A driver sets the grip of a fuel cap by turning this wheel by hand, with the cap off its neck. Heights run from the face of its nut, positive toward the tank.

The nut is a closed brass M8 insert, 18 long and 12 across flats; the wheel must turn with it. The face bears on a washer 28 across. The wheel leads the cap through a flange of 82 bore. Beside it stands a post of the clamp plate, its inner face at radius 39.2, from −7.1 to +3.4; the wheel must click past it and keep its setting. Outside its hub the plate ends at −6.9, and comes 0.7 nearer under load.

The cap's tether hooks on here by an oval ring of 1.2 wire, 12 × 5.5, and jerks with up to 190 N. Reach no further than +30. Diesel and its vapour, −40 to 70 °C; 30,000 a year.

Acetal stands diesel, slides well on the post and is springy enough to click. It is injection moulded over the nut, whose hexagon and groove key it against turning and pulling out.

The wheel's skirt is 74 mm across. Six nubs and an ear stand out from it to radius 39.9, which clears the flange by 1.1 mm and presses on the post by about 0.6 mm. The skirt begins at −5.6, so it stays clear of the plate under load.

Windows between the spokes keep the walls even and give fingers a hold. All of them open along one straight pull, so the mould needs no slides.

Two windows keep a 3 mm floor with eyes. The tether's ring goes round the web between two eyes, which is 2.2 mm wide. In shear 190 N gives 190 / (2 × 2.2 × 3) = 14 MPa; its bending is to be tested.

The model, in FreeCAD:

```python
"""Retainer. Here z runs toward the tank from the outer face of the cap's lever; the nut's face, the brief's zero, is at NUT_Z = 43.56."""

import FreeCAD as App
import Part
from FreeCAD import Vector
from math import asin, cos, radians, sin, tan

WALL = 3
DISCS = 2
DISC_H = 1.53
WASHER_T = 3
NUT_AF = 12
NUT_D = 11.5
NUT_L = 18
NUT_PROUD = 1.2
POST_Z = 47
PLATE_Z = 34.5
PLATE_HUB_Z = PLATE_Z + WALL
WASHER_Z = PLATE_HUB_Z + DISCS * DISC_H
NUT_Z = WASHER_Z + WASHER_T
WHEEL_R = 36.6
WHEEL_DRAFT = 1
SKIRT_Z, RIB_END_Z, RIB_Z, SHUT_Z, BRIM_Z, RIDGE_Z = 38, 42, 47, 57, 60.8, 66.5
RIDGE_R, RECESS_R, RECESS_Z, DOME_R, RECESS_WALL = 13.7, 10.6, 57.3, 8.7, 2
WHEEL_HUB_R, WINDOW_R, SPOKE_W, WEDGE_CORNER, RIB_EDGE, PIP_D = 16.1, 33.1, 2.6, 2, 0.8, 2
SLOT_Y, SLOT_W, SLOT_X0, SLOT_X1 = 4.5, 6.4, 15.8, 32.8
NUB_R, NUB_L, NUB_W, NUB_AT, NUB_Z, EAR_AT = 37.1, 5.6, 3.5, 13.3, 59.5, 38.6
FLOORED, EYE_FLOOR_Z, EYE_FLOOR_T = (0, 4), 55.5, 3
EYES = [(-23.8, 6.2, 6.4), (-30.6, 5.2, 3), (16.8, 19, 6.8), (23, 14.8, 5.5)]
TUBE_R, NUT_BOSS_R = 14.1, 8.9

ORIGIN = Vector(0, 0, 0)
Z_AXIS = Vector(0, 0, 1)


def slope(angle, run):
    return tan(radians(angle)) * run


def polar(radius, angle, z=0):
    """A point at an angle in radians."""
    return Vector(radius * cos(angle), radius * sin(angle), z)


def line(start, end):
    return Part.LineSegment(start, end).toShape()


def arc(start, middle, end):
    return Part.Arc(start, middle, end).toShape()


def outline(corners):
    """A polygon; a corner's third number is its radius."""
    points = [Vector(c[0], 0, c[1]) for c in corners]
    joins = []
    for i, corner in enumerate(corners):
        point = points[i]
        if len(corner) == 2:
            joins.append((point, None, point))
            continue
        radius = corner[2]
        back = (points[i - 1] - point).normalize()
        ahead = (points[(i + 1) % len(points)] - point).normalize()
        half = back.getAngle(ahead) / 2
        reach = radius / tan(half)
        middle = point + (back + ahead).normalize() * (radius / sin(half) - radius)
        joins.append((point + back * reach, middle, point + ahead * reach))
    edges = []
    for (start, middle, end), following in zip(joins, joins[1:] + joins[:1]):
        if middle is not None:
            edges.append(arc(start, middle, end))
        edges.append(line(end, following[0]))
    return Part.Face(Part.Wire(edges))


def turned(corners):
    """A profile of (radius, level) corners, revolved about z."""
    return outline(corners).revolve(ORIGIN, Z_AXIS, 360)


def drafted(shape, start, end, angle):
    """A wire, given as a function of its inset, lofted from one level to another, narrowing on the way."""
    inset = slope(angle, abs(end - start))
    return Part.makeLoft(
        [
            shape(0).translated(Vector(0, 0, start)),
            shape(inset).translated(Vector(0, 0, end)),
        ],
        True,
        True,
    )


def round_ended(x, y, straight, width):
    """A slot along x, centred on (x, y); its straight part excludes the round ends."""
    x0, x1, r = x - straight / 2, x + straight / 2, width / 2
    return Part.Wire([
        line(Vector(x0, y - r, 0), Vector(x1, y - r, 0)),
        arc(Vector(x1, y - r, 0), Vector(x1 + r, y, 0), Vector(x1, y + r, 0)),
        line(Vector(x1, y + r, 0), Vector(x0, y + r, 0)),
        arc(Vector(x0, y + r, 0), Vector(x0 - r, y, 0), Vector(x0, y - r, 0)),
    ])


def slot(inset):
    return round_ended(
        (SLOT_X0 + SLOT_X1) / 2, SLOT_Y, SLOT_X1 - SLOT_X0 - SLOT_W, SLOT_W - 2 * inset
    )


def wedge(inset):
    # The centres of the corner radii stay put whatever the inset
    radius = WEDGE_CORNER - inset
    inner = WHEEL_HUB_R + 0.3 + WEDGE_CORNER
    outer = WINDOW_R - WEDGE_CORNER
    low = SLOT_Y + SLOT_W / 2 + SPOKE_W + WEDGE_CORNER
    spoke = SPOKE_W / 2 + WEDGE_CORNER
    low_in, low_out = asin(low / inner), asin(low / outer)
    high_in = radians(60) - asin(spoke / inner)
    high_out = radians(60) - asin(spoke / outer)
    to_low, to_spoke = Vector(0, -1, 0), polar(1, radians(150))

    corners = []
    for centre, first, last in (
        (polar(outer, low_out), to_low, polar(1, low_out)),
        (polar(outer, high_out), polar(1, high_out), to_spoke),
        (polar(inner, high_in), to_spoke, polar(-1, high_in)),
        (polar(inner, low_in), polar(-1, low_in), to_low),
    ):
        middle = (first + last).normalize()
        corners.append((centre + first * radius, centre + middle * radius, centre + last * radius))
    a, b, c, d = corners
    return Part.Wire([
        arc(*a),
        arc(a[2], polar(WINDOW_R - inset, (low_out + high_out) / 2), b[0]),
        arc(*b),
        line(b[2], c[0]),
        arc(*c),
        arc(c[2], polar(WHEEL_HUB_R + 0.3 + inset, (low_in + high_in) / 2), d[0]),
        arc(*d),
        line(d[2], a[0]),
    ])


def nub(inset):
    return round_ended(NUB_R, 0, NUB_L - NUB_W, NUB_W - 2 * inset)


def retainer_windows():
    """Three times round: a wedge, its mirror image, and the pair of slots between them."""
    return [
        (shape, mirrored, a)
        for a in (0, 120, 240)
        for shape in (wedge, slot)
        for mirrored in (False, True)
    ]


def nut_outside():
    """A hexagon with a groove keys the nut in the wheel"""
    r = NUT_D / 2
    nut = turned([(0, 0), (r, 0), (r, NUT_L - 2.2), (r - 2.2, NUT_L), (0, NUT_L)])
    corners = [
        polar(NUT_AF / 2 / cos(radians(30)), radians(60 * i), NUT_PROUD + 1.5) for i in range(6)
    ]
    hexagon = Part.Face(Part.makePolygon(corners + corners[:1])).extrude(Vector(0, 0, 8))
    groove = make_washer(NUT_D - 1.2, 2 * NUT_AF, 2).translated(Vector(0, 0, NUT_PROUD + 4.5))
    return nut.fuse(hexagon).cut(groove)


def make_washer(bore, outside, high):
    return turned([(bore / 2, 0), (outside / 2, 0), (outside / 2, high), (bore / 2, high)])


foot_r = WHEEL_R + slope(WHEEL_DRAFT, BRIM_Z - SKIRT_Z)
cup_r, cup_z, boss_z = RECESS_R + 1.8, RECESS_Z - RECESS_WALL, NUT_Z + NUT_PROUD

# Conical wheel with a skirt, a hub tube, a recess, and a boss for the nut
wheel = turned([
    (0, boss_z), (NUT_BOSS_R, boss_z, 0.8), (NUT_BOSS_R + 0.2, cup_z, 0.8), (cup_r - 0.1, cup_z, 1),
    (cup_r, RIDGE_Z - 3.2), (TUBE_R - 0.2, RIDGE_Z - 3.2),
    (TUBE_R, RIB_Z), (WHEEL_HUB_R, RIB_Z), (WINDOW_R + 0.6, RIB_END_Z), (foot_r - 2.8, SKIRT_Z),
    (foot_r, SKIRT_Z), (WHEEL_R, BRIM_Z, 1.2),
    (RIDGE_R, RIDGE_Z), (RECESS_R, RIDGE_Z - 1), (RECESS_R - 0.2, RECESS_Z), (0, RECESS_Z),
])

# Dome with its gate pip, over the nut's closed end
recess = Vector(0, 0, RECESS_Z)
wheel = wheel.fuse(Part.makeSphere(DOME_R, recess))
wheel = wheel.fuse(Part.makeCylinder(PIP_D / 2, RIDGE_Z - RECESS_Z, recess))
wheel = wheel.cut(nut_outside().translated(Vector(0, 0, NUT_Z)))

# Windows; two wedges keep a floor with eyes
for i, (shape, mirrored, angle) in enumerate(retainer_windows()):
    above, below = (EYE_FLOOR_Z, EYE_FLOOR_Z - EYE_FLOOR_T) if i in FLOORED else (SHUT_Z, SHUT_Z)
    for window in (
        drafted(shape, RIDGE_Z, above, WHEEL_DRAFT),
        drafted(shape, SHUT_Z - 2 * (RIDGE_Z - SHUT_Z), below, WHEEL_DRAFT / 2),
    ):
        if mirrored:
            window = window.mirror(ORIGIN, Vector(0, 1, 0))
        wheel = wheel.cut(window.rotated(ORIGIN, Z_AXIS, angle))

cone = max(
    (f for f in wheel.Faces if f.BoundBox.ZMin > NUB_Z),
    key=lambda f: f.Area,
)
rim = cone.OuterWire
rib_edges = [
    e
    for wire in cone.Wires
    if not wire.isSame(rim)
    for e in wire.Edges
    if e.BoundBox.ZMin < RIDGE_Z - 0.1
]
wheel = wheel.makeFillet(RIB_EDGE, rib_edges)

for x, y, d in EYES:
    eye = Part.makeCylinder(d / 2, EYE_FLOOR_T, Vector(x, y, EYE_FLOOR_Z - EYE_FLOOR_T))
    wheel = wheel.cut(eye)

# Six guide nubs and an ear: each presses 0.6 on the plate's post as it passes
guides = []
for angle, top in [(a + side * NUB_AT, NUB_Z) for a in (0, 120, 240) for side in (1, -1)] + [(EAR_AT, POST_Z)]:
    guide = drafted(nub, SKIRT_Z, top, 0.6)
    guide = guide.makeFillet(0.5, [e for e in guide.Edges if e.BoundBox.ZMin > top - 0.01])
    guides.append(guide.rotated(ORIGIN, Z_AXIS, angle))
wheel = wheel.multiFuse(guides).removeSplitter()

# The spokes' junctions with the skirt are cored from behind
for angle in (0, 60, NUB_AT + 3, -NUB_AT - 3):
    for a in (0, 120, 240):
        core = Part.makeCone(
            1.6, 1.25, SHUT_Z - SKIRT_Z, polar(WINDOW_R + 0.8, radians(angle + a), SKIRT_Z)
        )
        wheel = wheel.cut(core)

result = wheel
Part.show(result)
```
